Driven by a steel worm, this wheel gives a pan-tilt gearbox its first 30:1 reduction. The worm is right-handed with a single start, module 0.4 and a 5 mm pitch diameter, and its axis passes 8.52 mm from the wheel's. The wheel turns a steel pinion through a knurled 3.52 mm spigot, 2.4 mm long, with a shoulder below and a fixed stud head 0.1 mm beyond its end; neighbouring teeth come within 7.8 mm of the wheel's axis, and a screw boss of the case within 6.8 mm. It passes on 0.06 N m running and 0.11 N m stalled, at up to 120 rpm in grease, with up to 0.2 mm of axial float. 3,000 a year.

Thirty teeth on a single-start worm give the 30:1. The worm's sliding contact wants a softer partner, so the wheel is brass C360, which also cuts easily.

The teeth are hobbed straight across at the worm's 4.6 degree lead angle, without a hollow throat. The wheel can then float by 0.2 mm without running off its contact. That leaves a small contact area, but the tooth force is only 0.06 N m / 6 mm = 10 N, and 18 N at a stall.

The wheel is 2.4 mm wide, as long as the spigot, so at the end of its float it meets the stud's head no sooner than the spigot does. Its tips measure 12.8 mm across, 1.4 mm short of the neighbouring teeth and 0.4 mm short of the case's screw boss. The 3.5 mm bore presses onto the knurl, and a 0.3 mm chamfer at one end leads it on.

CAD program (CadQuery, mm):

```python
"""Worm wheel. Right-handed helical teeth at the worm's lead angle.
It is drawn upside down: z = 0 is the end by the stud's head, and the chamfered end meets the pinion's shoulder."""

import math
import cadquery as cq

EDGE = 0.3
PRESSURE_ANGLE = 20
BACKLASH = 0.04
WORM_MODULE = 0.4
WORM_D = 5
WORM_TEETH = 30
WORM_WHEEL_W = 2.4
SPIGOT_D = {1: 3.5, 2: 6, 3: 10, 4: 6.4}  # by gear stage; only the first is used here, as this wheel's bore
WORM_ANGLE = math.degrees(math.atan(WORM_MODULE / WORM_D))
WORM_WHEEL_R = WORM_MODULE * WORM_TEETH / 2 / math.cos(math.radians(WORM_ANGLE))


def polar(radius, angle):
    return (radius * math.cos(math.radians(angle)), radius * math.sin(math.radians(angle)))


def teeth_outline(module, teeth, shift, pitch_r=None):
    """Involute teeth, one of them on +x."""
    alpha = math.radians(PRESSURE_ANGLE)
    pitch = pitch_r or module * teeth / 2
    base, root, tip = pitch * math.cos(alpha), pitch - (1.25 - shift) * module, pitch + (1 + shift) * module
    thick = module * (math.pi / 2 + 2 * shift * math.tan(alpha)) - BACKLASH
    start = max(base, root)

    def flank(r, k, side):
        roll = math.acos(min(base / r, 1))
        half = thick / 2 / pitch + math.tan(alpha) - alpha - math.tan(roll) + roll
        return polar(r, k * 360 / teeth + side * math.degrees(half))

    middle = 0.55 * start + 0.45 * tip
    outline = cq.Workplane("XY").moveTo(*flank(root, 0, -1))
    for k in range(teeth):
        if start > root:
            outline = outline.lineTo(*flank(start, k, -1))
        outline = (
            outline.threePointArc(flank(middle, k, -1), flank(tip, k, -1))
            .threePointArc(polar(tip, k * 360 / teeth), flank(tip, k, 1))
            .threePointArc(flank(middle, k, 1), flank(start, k, 1))
        )
        if start > root:
            outline = outline.lineTo(*flank(root, k, 1))
        outline = outline.threePointArc(polar(root, (k + 0.5) * 360 / teeth), flank(root, k + 1, -1))
    return outline.close()


WORM_WHEEL_TWIST = math.degrees(WORM_WHEEL_W * math.tan(math.radians(WORM_ANGLE)) / WORM_WHEEL_R)

result = (
    teeth_outline(WORM_MODULE, WORM_TEETH, 0, WORM_WHEEL_R)
    .twistExtrude(WORM_WHEEL_W, WORM_WHEEL_TWIST)
    .faces(">Z")
    .workplane(origin=(0, 0, WORM_WHEEL_W))
    .cskHole(SPIGOT_D[1], SPIGOT_D[1] + 2 * EDGE, 90)
)
```
